In a small linear actuator, this wheel takes the motor's first reduction and passes it to the pinion that carries it. The steel motor pinion has 14 teeth, module 0.5 and a profile shift of +0.3, and runs 11.5 mm away at 6,300 rpm with up to 38 mN m. The carrying pinion offers a 5.53 mm spigot, 5.85 mm long, below a toothed shoulder. Taking that shoulder as zero, the motor pinion's teeth run from 0.5 mm above to 5.5 mm below, another wheel turns 0.5 mm above, and the case floor is 6 mm below. The case wall is 8.9 mm from the axis. The gears run in grease, and 60 wheels are needed a year.

A centre distance of 11.5 mm at module 0.5 leaves 32 teeth for the wheel, a reduction of 2.29. The shift is −0.3 to balance the pinion's. The tip diameter is 16.7 mm, which clears the wall by about 0.5 mm.

The wheel is a plain disc 4.5 mm thick, without a hub: it sits against the shoulder and stays within the motor pinion's length, 1.5 mm off the floor. Tooth force is 0.088 N m / 0.008 m = 11 N, which bends the teeth to about 11 / (4.5 × 0.5 × 0.3) = 16 MPa. Brass carries that easily, runs well against steel in grease and cuts cleanly on the hob. The 5.5 mm bore is a light press on the spigot, 0.03 mm tight, so the joint needs no key.

The model, in CadQuery:

```python
"""First wheel. The carrying pinion's shoulder, the brief's zero, is at z = 10.5 here; z points up."""

import math
import cadquery as cq

FIRST = (0.5, 14, 32)
SHIFT, BACKLASH = 0.3, 0.04
LOW_Z = 5
LOW_TOP = 10.5
SECOND_SEAT = 5.5


def polar(r, degrees):
    return r * math.cos(math.radians(degrees)), r * math.sin(math.radians(degrees))


def tip_radius(module, teeth, shift):
    return module * (teeth / 2 + 1 + shift)


def toothed(module, teeth, shift, z0, z1):
    """Involute teeth of 20 degrees, one of them on +x."""
    alpha = math.radians(20)
    pitch, tip = module * teeth / 2, tip_radius(module, teeth, shift)
    base, root = pitch * math.cos(alpha), tip - 2.25 * module
    thick = module * (math.pi / 2 + 2 * shift * math.tan(alpha)) - BACKLASH

    def half(r):
        roll = math.acos(min(base / r, 1))
        return math.degrees(thick / (2 * pitch) + math.tan(alpha) - alpha - math.tan(roll) + roll)

    step = 360 / teeth
    middle = (base + tip) / 2
    gear = cq.Workplane("XY", origin=(0, 0, z0)).moveTo(*polar(root, -half(base)))
    for k in range(teeth):
        if k > 0:
            gear = gear.lineTo(*polar(root, k * step - half(base)))
        gear = (
            gear.lineTo(*polar(base, k * step - half(base)))
            .threePointArc(polar(middle, k * step - half(middle)), polar(tip, k * step - half(tip)))
            .lineTo(*polar(tip, k * step + half(tip)))
            .threePointArc(polar(middle, k * step + half(middle)), polar(base, k * step + half(base)))
            .lineTo(*polar(root, k * step + half(base)))
        )
    return gear.close().extrude(z1 - z0)


def wheel(stage):
    return stage[0], stage[2], -SHIFT


teeth = wheel(FIRST)
z0 = LOW_Z + 1
z1 = LOW_TOP
hole = SECOND_SEAT

result = toothed(*teeth, z0, z1).faces(">Z").workplane(origin=(0, 0, z1)).hole(hole)
```
